A small conveyor brings medicine packs into a storage cabinet. Its tail roller turns on a fixed axle, which also has to tension the belt. Measure from the axle's middle.

- Two ball bearings, 15 mm bore and 9 mm wide, sit in the roller with their outer faces 105 mm to each side.
- Two side rails end 27 mm behind the axis. Each end face has an M6 thread, 121 mm to the side and level with the axis, for a tensioning screw.
- The front sheet of the cabinet is 27 mm ahead of the axis.
- Seen from the front, a door post stands beside the axle's right-hand end, its face 134 mm to the side.
- The fitter sets each side by itself and locks it with ordinary spanners.
- The belt pulls the roller toward the rails with up to 650 N.
- Indoors, with carton dust; 300 a year.

The bearings set the diameter: 15 mm, ground. Each takes 325 N at 20.5 mm from its screw, so the axle bends with 6.7 N m, or 20 MPa on the full section. Stainless 303 machines easily and needs no coating that would upset the bearing fit.

The axle is sawn to 264 mm, which leaves 11 mm beyond each screw's middle and 2 mm to the door post. A 6.6 mm cross hole at 121 mm takes the M6 screw. A screw head or nut can't seat on a round bar, so each hole has a spot face on both sides, 10 mm apart. A nut on the rail's side bears the belt's pull, and the screw's head clamps the axle from the other side.

The spot faces are 25 mm across to let a spanner turn. They start 108.5 mm from the middle, 3.5 mm outside the bearings.

CAD program (CadQuery, mm):

```python
"""Belt axle. It stands along z here, its middle at the origin; the tensioning screws run along y."""

import cadquery as cq

SIDES = (-1, 1)
CLEAR = {3: 3.4, 4: 4.5, 5: 5.5, 6: 6.6, 8: 9}  # ISO 273, medium
EDGE_W = 16
BED_W = 226
AXLE_D, AXLE_FLATS, AXLE_L, SPOT_FACE = 15, 10, 264, 25  # the spot faces leave room for a spanner

AXLE_SCREW_X = [side * (BED_W + EDGE_W) / 2 for side in SIDES]
d = AXLE_D
length = AXLE_L
screws = [(0, z) for z in AXLE_SCREW_X]

axle = cq.Workplane("XY").circle(d / 2).extrude(length / 2, both=True)
for side in SIDES:
    axle = axle.cut(
        cq.Workplane("XZ", origin=(0, side * AXLE_FLATS / 2, 0))
        .pushPoints(screws)
        .circle(SPOT_FACE / 2)
        .extrude(-side * d)
    )
axle = axle.cut(cq.Workplane("XZ").pushPoints(screws).circle(CLEAR[6] / 2).extrude(d, both=True))

result = axle
```
